A miniature air cylinder has to show its type and its maximum pressure, 0.7 MPa, for as long as it is in use.

- Place: one flat side of the nickel-plated barrel. The flat is 38.2 mm long and about 6.2 mm high, between a bevel below and a rounded edge above.
- A switch clamp stands just above this flat and reaches 0.25 mm beyond it; the part must not get in its way.
- It must be readable with the cylinder mounted.
- It meets fingers, traces of grease and wiping with a cloth, indoors at 0 to 50 °C.
- Applied by hand as the last step of assembly.
- 5,000 a year.

Grease and wiping rule out paper, so the label is self-adhesive polyester film, cut on a steel-rule die. It goes on by hand with no tool or curing.

At 27 × 5 mm it uses most of the flat but leaves about 1.2 mm of its height free, enough for hand placing without running over the bevel or the rounded edge, where it would start to lift. Lengthwise there are 11 mm to spare.

The corners have a 1 mm radius, because sharp ones peel first when the barrel is wiped. The film is 0.1 mm thick, less than the 0.25 mm by which the clamp stands out, so it adds nothing to the cylinder's width. The print is a separate artwork and has no effect on the shape.

The part in CadQuery (millimetres):

```python
"""Label."""

import cadquery as cq

LABEL_L, LABEL_H, LABEL_T, LABEL_R = 27.0, 5.0, 0.1, 1.0

result = (
    cq.Workplane("XY")
    .rect(LABEL_L, LABEL_H)
    .extrude(LABEL_T)
    .edges("|Z")
    .fillet(LABEL_R)
)
```
